This toothed pulley drives the input of a robot's elbow reducer, whose 14 mm shaft stands 21 mm out of the case, with a 5 mm key and a flat at 90° to it. The belt is of HTD 5M section, 9 mm wide, with its middle 6 mm from the case; at the motor it runs on 24 teeth, with a flange only on the case side. The motor's top speed of 6,000 rpm must become 4,800 rpm, the shaft needs up to 2.9 N m, and 1,500 are wanted a year.

The speeds give the teeth: 24 × 6,000 / 4,800 = 30. At 5 mm pitch that is a pitch diameter of 47.7 mm, so 2.9 N m pulls the belt with about 120 N. Aluminium 6061 is ample for that and light to speed up. The blank is turned, then the grooves are milled.

The toothed face is 11 mm wide for the 9 mm belt. It sits against the case, 0.5 mm clear, which keeps the belt's pull close to the reducer's bearing. The hub points to the free end of the shaft, where its screw can be reached.

One flange is enough. It stands on the hub side, opposite the motor pulley's, and the two keep the belt between them. The end without a flange leaves the grooves open for the cutter.

The key carries the torque. One M4 set screw on the flat keeps the pulley from sliding.

The model, in build123d:

```python
"""J3 input pulley. z = 0 is the hub's end, flush with the shaft's free end; +Z points to the reducer's case, which lies at z = 21."""

import math
from collections import namedtuple
from build123d import *

def tan(angle):
    return math.tan(math.radians(angle))


def polar(r, angle, about=(0, 0)):
    return about[0] + r * math.cos(math.radians(angle)), about[1] + r * math.sin(math.radians(angle))


def ring(d, count, first=0, about=(0, 0)):
    return [polar(d / 2, first + 360 * k / count, about) for k in range(count)]


LEAD_IN = 0.5
PITCH = {3: 0.5, 4: 0.7, 5: 0.8, 6: 1, 8: 1.25, 10: 1, 12: 1, 25: 1.5}  # from M10, the fine threads of unions, sockets and plugs
KEYS = {14: (5, 2), 19: (6, 2.5)}  # DIN 6885: width, height over the shaft
Pulley = namedtuple("Pulley", "pitch teeth bore hub hub_length flange width m")
Belt = namedtuple("Belt", "length width driver driven")
Tooth = namedtuple("Tooth", "line groove depth edge back")  # ISO 13050 type H: pitch line over the tips, the groove's width and depth, tip radius, belt's back
TOOTH, FLARE = {5: Tooth(0.57, 3.2, 2.15, 0.48, 1.7), 3: Tooth(0.38, 1.9, 1.25, 0.28, 1.2)}, 7
J3_PULLEY = Pulley(5, 24, 14, 28, 8, 1.5, 11, 4)
BELT_3 = Belt(470, 9, J3_PULLEY, J3_PULLEY._replace(teeth=30))


def tip_radius(pulley):
    return round(pulley.pitch * pulley.teeth / math.tau - TOOTH[pulley.pitch].line, 2)


def groove_centres(pulley):
    tooth = TOOTH[pulley.pitch]
    return ring(2 * (tip_radius(pulley) - tooth.depth) + tooth.groove, pulley.teeth)


def groove_flank(pulley):
    """One side of the groove on +X: where the flank leaves the round bottom, where it ends, and the centre of the tip radius."""
    tooth, along, across = TOOTH[pulley.pitch], Vector(polar(1, FLARE)), Vector(polar(1, FLARE + 90))
    root = Vector(groove_centres(pulley)[0]) + across * (tooth.groove / 2)
    beside = root + across * tooth.edge
    rise = math.sqrt((tip_radius(pulley) - tooth.edge) ** 2 - beside.dot(across) ** 2) - beside.dot(along)
    return root, root + along * rise, beside + along * rise


def tangents(circles):
    """For circles (x, y, r) listed anticlockwise: each circle, the next, the way their tangent faces and the arc before it."""
    circles = [(Vector(x, y), r) for x, y, r in circles]
    pairs = list(zip(circles, circles[1:] + circles[:1]))
    turns = [math.degrees(math.atan2((b - a).Y, (b - a).X) - math.acos((ra - rb) / (b - a).length)) for (a, ra), (b, rb) in pairs]
    return [(*this, *following, turns[k], (turns[k] - turns[k - 1]) % 360) for k, (this, following) in enumerate(pairs)]


def hull(circles, grow=0):
    """The face that a band round the circles encloses."""
    edges = []
    for a, ra, b, rb, turn, sweep in tangents(circles):
        edges.append(Edge.make_three_point_arc(*(a + polar(ra + grow, turn - sweep * f) for f in (1, 0.5, 0))))
        edges.append(Edge.make_line(a + polar(ra + grow, turn), b + polar(rb + grow, turn)))
    return Face(Wire(edges))


def stepped(circles, levels):
    """The solid through a hull's levels (z, grow): planes and cones."""
    faces = [Pos(0, 0, z) * hull(circles, grow) for z, grow in (levels[0], levels[-1])]
    for a, ra, b, rb, turn, sweep in tangents(circles):
        for band in zip(levels, levels[1:]):
            start, end, across = ([c + polar(r + grow, t) + Vector(0, 0, z) for z, grow in band] for c, r, t in ((a, ra, turn - sweep), (a, ra, turn), (b, rb, turn)))
            faces += [Face.revolve(Edge.make_line(*start), sweep, Axis(a, (0, 0, 1))), polygon(end + across[::-1])]
    return Solid(Shell(faces))


def polygon(points):
    return Face(Wire.make_polygon([Vector(*p) for p in points]))


def spun(profile):
    """The solid that a profile of (radius, z) sweeps about Z."""
    return Solid.revolve(polygon([(r, 0, z) for r, z in profile]), 360, Axis.Z)


CENTRE = ((0, 0),)
Flat = namedtuple("Flat", "what floor x0 x1 y0 y1")
Fit = namedtuple("Fit", "what d top floor cored at", defaults=(0, CENTRE))  # H7, with a lead-in
Pocket = namedtuple("Pocket", "what top floor circles")
Outline = namedtuple("Outline", "what top floor circles")  # all outside it is cut away
Backface = namedtuple("Backface", "what d top bore")  # the hidden face round a bore
Holes = namedtuple("Holes", "what d top floor at")
Reamed = namedtuple("Reamed", "what d top floor at")
Taps = namedtuple("Taps", "what m top floor at through", defaults=(False,))


def tap_drill(taps):
    """The core drill, and where its full diameter ends."""
    return round(taps.m - PITCH[taps.m] + 0.01, 1), taps.floor - 2.5 * PITCH[taps.m]


def removed(cut):
    """The solids that a feature takes away."""
    if isinstance(cut, Flat):
        return [Solid.make_box(cut.x1 - cut.x0, cut.y1 - cut.y0, 12, Plane((cut.x0, cut.y0, cut.floor)))]
    if isinstance(cut, Pocket):
        return [stepped(cut.circles, [(cut.floor, 0), (cut.top + 1, 0)])]
    if isinstance(cut, Outline):
        return [stepped(cut.circles, [(cut.floor, 20), (cut.top + 1, 20)]) - stepped(cut.circles, [(cut.floor, 0), (cut.top + 1, 0)])]
    if isinstance(cut, Backface):
        return [Solid.make_cylinder(cut.d / 2, 5, Plane((0, 0, cut.top - 5)))]
    r = (cut.m if isinstance(cut, Taps) else cut.d) / 2
    wall = [(0, cut.floor), (r, cut.floor), (r, cut.top + 1)]
    if isinstance(cut, Fit):
        wall[2:] = [(r, cut.top - LEAD_IN), (r + LEAD_IN + 0.2, cut.top + 0.2)]
    if isinstance(cut, Taps) and not cut.through:
        core, end = tap_drill(cut)
        wall[:1] = [(0, end - core / 2 * tan(20)), (core / 2, end), (core / 2, cut.floor)]
    tool = spun([*wall, (0, wall[-1][1])])
    return [Pos(*p) * tool for p in cut.at]


def machine(sides):
    """Cuts the features of each side from the part being built."""
    for side, cuts in sides:
        for holes in (False, True):
            if tools := [side * s for c in cuts if isinstance(c, (Holes, Reamed, Taps)) == holes for s in removed(c)]:
                add(tools, mode=Mode.SUBTRACT)


Turning = namedtuple("Turning", "profile cuts")  # the profile runs anticlockwise in (radius, z)


def broken(profile, size=LEAD_IN):
    """A profile with a chamfer on each square outside corner."""
    out = []
    for before, corner, after in zip(profile[-1:] + profile, profile, profile[1:] + profile):
        a, b = (Vector(*corner) - before).normalized(), (Vector(*after) - corner).normalized()
        square = corner[0] > 0 and a.cross(b).Z > 0.99
        out += [tuple(Vector(*corner) + way * size)[:2] for way in (-a, b)] if square else [corner]
    return out


def turning(plan):
    with BuildPart() as piece:
        with BuildSketch(Plane.XZ):
            Polygon(*plan.profile, align=None)
        revolve(axis=Axis.Z)
        machine(plan.cuts)
    return piece.part


def set_screw_sides(p):
    return [Plane((0, 0, p.hub_length / 2), (0, 0, 1), way) for way in ((0, 1, 0), (1, 0, 0))[:1 if p.bore in KEYS else 2]]


def pulley_plan(p):
    """A pulley's blank, with the holes for its set screws"""
    rim, top = tip_radius(p) + 2.5, p.hub_length + p.flange + p.width
    rim = max(rim, p.hub / 2 + 1.5)
    profile = [(p.bore / 2, 0), (p.hub / 2, 0), (p.hub / 2, p.hub_length), (rim, p.hub_length), (rim, top), (p.bore / 2, top)]
    return Turning(broken(profile, 0.3), [(side, [Taps("set screw", p.m, p.hub / 2, p.bore / 2 - 1, CENTRE, True)]) for side in set_screw_sides(p)])


def toothed(p):
    """A pulley's section: round grooves with flared flanks, and teeth with rounded edges."""
    tooth, r, (root, top, centre) = TOOTH[p.pitch], tip_radius(p), groove_flank(p)
    land = centre.normalized() * r
    side = [root, top, centre + ((top + land) / 2 - centre).normalized() * tooth.edge, land]
    points = [*(Vector(v.X, -v.Y) for v in reversed(side)), Vector(r - tooth.depth, 0), *side, Vector(polar(r, 180 / p.teeth))]
    points.append(points[0].rotate(Axis.Z, 360 / p.teeth))
    edges = []
    for k in range(p.teeth):
        spots = [v.rotate(Axis.Z, 360 * k / p.teeth) for v in points]
        for a, b in ((0, 2), (2, 3), (3, 5), (5, 6), (6, 8), (8, 10)):
            edges.append((Edge.make_line if b - a == 1 else Edge.make_three_point_arc)(*spots[a:b + 1]))
    return Face(Wire(edges))


p = BELT_3.driven

with BuildPart() as piece:
    add(turning(pulley_plan(p)))
    with BuildSketch(Plane.XY.offset(p.hub_length + p.flange)):
        Circle(tip_radius(p) + 5)
        add(toothed(p), mode=Mode.SUBTRACT)
    extrude(amount=p.width, mode=Mode.SUBTRACT)
    if p.bore in KEYS:
        Box(p.bore / 2 + KEYS[p.bore][1] + 0.3, KEYS[p.bore][0], 80, align=(Align.MIN, Align.CENTER, Align.CENTER), mode=Mode.SUBTRACT)

result = piece.part
```
